The operator steers a walk-behind lifter through a bought tiller head, which must be carried above a flat steering arm. The arm is 60 mm wide and its top lies 493 mm above the floor; the column's foot stands on it 570 mm behind the steering axis, just behind a control box. The head has a round socket for 40 mm tube, bored 40.2 mm and 55 mm deep, with a cross hole for an M8 bolt 25 mm from its floor, and its grips lie 25 to 200 mm beyond that floor. They should come 1.15 to 1.4 m above the ground and lean back towards the operator. Hands push with up to 300 N, about 0.8 m above the arm. A 7 mm lead comes along the arm from the front and must reach the head protected. 150 a year, outdoors.

A tube does three jobs here: it fits the round socket, resists pushes from any side, and hides the lead. It is 40 × 3 mm S355, bent once, welded to the arm at its foot, and then powder coated. The top 55 mm is masked and greased instead, because a coat would add 0.12 to 0.2 mm to the diameter and the socket has only 0.2 mm of play.

The column rises straight for 530 mm, which keeps it clear of the control box. It then bends back 42° on a 120 mm radius, three times the tube's diameter, and ends with a straight of 110 mm. The straight takes the whole socket. The end lies 692 mm above the arm, so the grips come at about 1.2 to 1.33 m.

At the foot, 300 N × 0.8 m = 240 N m on a section modulus of 3.0 cm³ gives 80 MPa. Across the lead's hole, 60 mm up, 222 N m on the remaining 1.95 cm³ or so gives about 114 MPa. Across the drain, 12 mm up, 236 N m on about 2.55 cm³ gives about 93 MPa.

The lead enters by a 16 mm hole in the front, 60 mm up, clear of the weld and large enough for a grommet. A 9 mm cross hole 25 mm from the top takes the head's bolt. Both are drilled on the bending fixture, so that they line up with the bend.

The arm closes the tube's foot. Without a drain, water that gets in would stand over 50 mm deep below the lead's hole and rust the bare inside where the bending is greatest. A 6 mm hole in the front, 12 mm up and just clear of the weld, lets it out on to the arm. It is drilled in the same setting as the lead's hole. The last 9 mm of water stays below it, so the inside of the foot is sprayed with cavity wax through the lead's hole, after coating and before the grommet goes in.

CAD program (build123d, mm):

```python
"""Tiller column."""

import math
from build123d import *

CLEARANCE = {3: 3.4, 4: 4.5, 5: 5.5, 6: 6.6, 8: 9, 10: 11, 12: 13.5}
TILLER_TUBE = (40, 3)
TILLER_RISE = 530
TILLER_BEND = (42, 120)
TILLER_TOP = 110
X = Vector(1, 0, 0)
Y = Vector(0, 1, 0)


def polar(radius, angle, centre=(0, 0)):
    return centre[0] + radius * math.cos(math.radians(angle)), centre[1] + radius * math.sin(math.radians(angle))


def rod(diameter, start, along, length, mode=Mode.ADD):
    with BuildSketch(Plane(start, z_dir=along)) as section:
        Circle(diameter / 2)
    extrude(section.sketch, length, mode=mode)


def drill(diameter, start, along, depth):
    rod(diameter, start, along, depth, Mode.SUBTRACT)


TILLER_BOLT, TILLER_LEAD = 25, (16, 60)  # below the end of the column; hole for the cable, above its foot
TILLER_DRAIN = (6, 12)  # hole that lets water out, above the foot and clear of its weld

angle, radius = TILLER_BEND
with BuildPart() as part:
    with BuildLine(Plane.YZ) as path:
        rise = Line((0, 0), (0, TILLER_RISE))
        bend = JernArc(rise @ 1, rise % 1, radius, -angle)
        top = Line(bend @ 1, bend @ 1 + (bend % 1) * TILLER_TOP)
    with BuildSketch():
        Circle(TILLER_TUBE[0] / 2)
        Circle(TILLER_TUBE[0] / 2 - TILLER_TUBE[1], mode=Mode.SUBTRACT)
    sweep(path=path.line)
    end = max(path.line.vertices(), key=lambda v: v.Z)
    along = Vector(0, *reversed(polar(1, angle)))
    drill(CLEARANCE[8], Vector(end) - along * TILLER_BOLT - X * TILLER_TUBE[0], X, 2 * TILLER_TUBE[0])
    drill(TILLER_LEAD[0], (0, 0, TILLER_LEAD[1]), -Y, TILLER_TUBE[0])
    drill(TILLER_DRAIN[0], (0, 0, TILLER_DRAIN[1]), -Y, TILLER_TUBE[0])

result = part.part
```
